The left outer wing of a 2.5 m survey drone is closed from above by this skin. Datum: nose tip; x aft, span from the centre line, z up from the ground; millimetres.

- Root at span 416, x 385–650, flush with a centre wing whose inside is 11.2% of the chord deep at 34% of the chord, above a flat floor at z 225.8.
- Span 1,130: x 438–634, with 1.7° of dihedral. The wing ends at span 1,250; the lower skin and ribs will follow the tip you draw.
- Bond to the lower skin at leading and trailing edges, to ribs up to 152 apart, and between them to a spar cap at 34% of the chord, a stringer at 55% (as far as span 978) and a web 10 ahead of the aileron's hinge.
- Clear an aileron hinged on the lower skin at x 585, span 628–1,125, which swings 22° up and 28° down. Its stepped nose passes under this skin's edge.
- The whole outer wing lifts 135 N at 3 g; a spar inside carries the bending.
- Sun and dry weather. 200 wanted each year.

The spar takes the bending, so this skin has to hold the wing's shape between ribs and weigh little. PC formed to 0.8 mm gives about 155 g; each further 0.2 mm would add nearly 40 g to this skin alone.

The skin is a single open shell with no undercut, so it forms on one mould and is then trimmed. It starts 0.3 mm outboard of the joint, which keeps painted edges from rubbing as the wing slides home.

Over the last 120 mm the leading edge sweeps back by 174 mm, the tip curls up by 36 mm beyond the dihedral and the section thins almost to nothing. Upper and lower skins therefore meet along one edge, and no separate tip cap is needed.

The aileron's opening runs out through the trailing edge. It is cut 0.8 mm ahead of the hinge line and 1.2 mm beyond each end, with 1.6 mm radii in the corners.

CAD program (FreeCAD, mm):

```python
"""Left wing upper skin."""

import math

import FreeCAD as App
import Part
from FreeCAD import Vector

SKIN = 0.8
WING_Z, JOINT_Y, TIP_Y, DIHEDRAL = 225, 416, 1130, 1.7
PANEL_GAP = 0.3
WING_NOSE, WING_DEPTH, WING_CREST = 0.033, 0.112, 0.34  # Clark Y, its chord at 2 degrees
WING_FLOOR = WING_Z + SKIN
OUTER = (
    (JOINT_Y, 385, 650, WING_FLOOR),
    (TIP_Y, 438, 634, WING_FLOOR + (TIP_Y - JOINT_Y) * math.tan(math.radians(DIHEDRAL))),
)
OUTER_TIP = (120, 165, 36)
AILERON = ((628, 585), (1125, 585))
HINGE_GAP, END_GAP = 1.6, 1.2

CHORD_STEPS = [1 - math.cos(k * math.pi / 40) for k in range(21)]
TIP_ARC, TIP_STEPS = math.radians(78), 8


def ordinate(u):
    """Height of the parting line, and of the upper inner surface, as shares of the chord."""
    t = (u - WING_CREST) / (1 - WING_CREST)
    if t < 0:
        nose = math.sqrt(max(1 - (1 - u / WING_CREST) ** 2, 0))
        upper = WING_NOSE + (WING_DEPTH - WING_NOSE) * nose
    else:
        upper = WING_DEPTH * (1 - t * t * (1.3 - 0.3 * t))
    return WING_NOSE * (1 - u), upper


def station(span):
    """Inner leading edge, chord, height and fullness at that span."""
    a, b = OUTER
    _, lead, trail, height = (p + (q - p) * (span - a[0]) / (b[0] - a[0]) for p, q in zip(a, b))
    full = 1
    if span > b[0]:
        length, rake, curl = OUTER_TIP
        t = (span - b[0]) / length
        arc = math.asin(t * math.sin(TIP_ARC))
        lead += rake * (1 - math.cos(arc)) / (1 - math.cos(TIP_ARC))
        height += curl * t * t
        trail -= curl * t * t / 8
        full = 1 - 0.95 * (arc / TIP_ARC) ** 6
    return lead + SKIN, trail - lead - SKIN, height, full


def foil_point(span, u, out=0):
    """The point at that share of the chord, so far outside the inner surface."""
    lead, chord, height, full = station(span)

    def at(v):
        parting, surface = ordinate(v)
        return height + chord * (parting + full * (surface - parting))

    if u < 1e-6:
        return Vector(lead - out, span, at(0))
    slope = (at(u + 1e-5) - at(u - 1e-5)) / (2e-5 * chord)
    steep = math.hypot(1, slope)
    if u > 0.5:
        return Vector(lead + chord * u, span, at(u) + out * steep)
    return Vector(lead + chord * u - out * slope / steep, span, at(u) + out / steep)


def foil_edge(points):
    curve = Part.BSplineCurve()
    curve.interpolate(Points=points, Parameters=[float(k) for k in range(len(points))])
    return curve.toShape()


def section(span):
    """The outline of the skin at that span."""
    inner = [foil_point(span, u) for u in CHORD_STEPS]
    outer = [foil_point(span, u, SKIN) for u in CHORD_STEPS]
    return Part.Wire([
        foil_edge(inner),
        Part.LineSegment(inner[-1], outer[-1]).toShape(),
        foil_edge(outer),
        Part.LineSegment(outer[0], inner[0]).toShape(),
    ])


def tip_spans():
    return [TIP_Y + OUTER_TIP[0] * math.sin(TIP_ARC * k / TIP_STEPS) / math.sin(TIP_ARC) for k in range(TIP_STEPS + 1)]


def skin():
    """A straight loft from the root to the last station, and a smooth one round the tip."""
    panel = Part.makeLoft([section(s) for s in (JOINT_Y + PANEL_GAP, TIP_Y)], True, True)
    tip = Part.makeLoft([section(s) for s in tip_spans()], True, False, False, 8)
    return panel.fuse(tip)


def control_opening():
    """What the aileron takes out of the skin."""
    (s0, x0), (s1, x1) = AILERON
    ahead = HINGE_GAP / 2
    opening = Part.makeBox(ahead + 90, s1 - s0 + 2 * END_GAP, 400, Vector(x0 - ahead, s0 - END_GAP, -50))
    upright = [e for e in opening.Edges if e.BoundBox.ZLength > 399]
    return opening.makeFillet(1.6, upright)


part = skin().cut(control_opening())

result = part.mirror(Vector(0, 0, 0), Vector(0, 1, 0))
Part.show(result)
```
